A steering fin on an underwater vehicle turns ±25° on this shaft, which passes from dry hull to sea. All distances are from the hull axis, along the shaft.

A coupling hub with an 8 mm bore and one M4 set screw sits from 74 to 81 mm. Two ball bearings, 12 mm bore and 6 mm wide, start at 83 and 96 mm. An O-ring at 105 mm and a lip seal from 108 to 113 mm run on a 12 mm track. Both pass over the outer end in assembly and must not be cut.

The fin's root is at 117 mm. It is 17 mm thick, can house the shaft as far as 161 mm, and must come off alone.

Water load is 40 N at 163.5 mm. Drive torque is 2 N·m, 5 at peak. At 25 bar the sea pushes the shaft inward with 283 N; the inner bearing can take this. Requirement: 48 a year.

A sea-water seal track calls for stainless steel, so the stock is turned from 316 and ground on its running surfaces.

The 12 mm bearing bores set the diameter. At the outer bearing's edge the water load gives 40 × 61.5 = 2.5 N·m, or 15 MPa. A 14 mm collar between the bearings passes the 283 N to the inner one. The bearing seats are 12.006 mm; the track is 11.98 mm.

The inner end is 8 mm with a flat for the set screw. Even counted as the 7 mm circle that fits inside the flat, it sees 75 MPa at 5 N·m.

The fin is driven by a flat on the outer end and kept on by a screw in an M3 cross hole. Their edges would cut the seals, so that end is only 10.5 mm in diameter. The seals pass it clear, then a 3 mm long ramp spreads them onto the track.

The part in OpenSCAD (millimetres):

```openscad
// Fin stock. z = 0 is its inner end, 74 mm from the hull axis, and z points outward to the fin.

$fn = 96;
eps = 0.01;

SLIP = 0.04;
BEARING_FIT = 0.006;
STOCK_D = 12;
STOCK_IN = 74;
STOCK_OUT = 160;
STOCK_FLAT = 3;
STOCK_COLLAR = 14;
STOCK_END_D = 8;
// the seals pass clear of the flat and the cross hole, and are spread by a 14 degree ramp
STOCK_TIP_D = 10.5;
STOCK_RAMP = [131, 134];
FIN_FLAT = 2.5;
STOCK_FLAT_FROM = 136;
STOCK_SCREW_AT = 148;
FIN_BEARINGS_AT = [83, 96];
B6901_WIDTH = 6;
COUPLING_OUT = 81;
COUPLING_FLAT = 6;

function z(r) = r - STOCK_IN;

run = (STOCK_D - SLIP / 2) / 2;
seat = (STOCK_D + BEARING_FIT) / 2;
end = (STOCK_END_D - SLIP) / 2;
tip = STOCK_TIP_D / 2;
inner = z(FIN_BEARINGS_AT[0]);
outer = z(FIN_BEARINGS_AT[1]);

end_chamfer = 0.5;
run_chamfer = 0.6;
tip_chamfer = 0.8;

// Half the section of the turned piece, as (r, z).
module half_section() {
    polygon([
        [0, 0],
        [end - end_chamfer, 0],
        [end, end_chamfer],
        [end, z(COUPLING_OUT)],
        [run - run_chamfer, z(COUPLING_OUT)],
        [run, z(COUPLING_OUT) + run_chamfer],
        [run, inner - 1],
        [seat, inner],
        [seat, inner + B6901_WIDTH],
        [STOCK_COLLAR / 2, inner + B6901_WIDTH],
        [STOCK_COLLAR / 2, outer],
        [seat, outer],
        [seat, outer + B6901_WIDTH],
        [run, outer + B6901_WIDTH + 1],
        [run, z(STOCK_RAMP[0])],
        [tip, z(STOCK_RAMP[1])],
        [tip, z(STOCK_OUT) - tip_chamfer],
        [tip - tip_chamfer, z(STOCK_OUT)],
        [0, z(STOCK_OUT)]
    ]);
}

module plain_hole(d, depth) {
    translate([0, 0, -depth])
        cylinder(d = d, h = depth + 1);
}

module stock() {
    difference() {
        rotate_extrude()
            half_section();

        // flat for the fin
        translate([-STOCK_D / 2, FIN_FLAT, z(STOCK_FLAT_FROM)])
            cube([STOCK_D, STOCK_D / 2, STOCK_OUT - STOCK_FLAT_FROM + eps]);

        // flat for the coupling
        translate([-STOCK_FLAT - 2, -STOCK_D / 2, -eps])
            cube([2, STOCK_D, COUPLING_FLAT + eps]);

        // cross hole for the fin's screw
        translate([0, FIN_FLAT, z(STOCK_SCREW_AT)])
            rotate([-90, 0, 0])
                plain_hole(3, STOCK_D);
    }
}

stock();
```
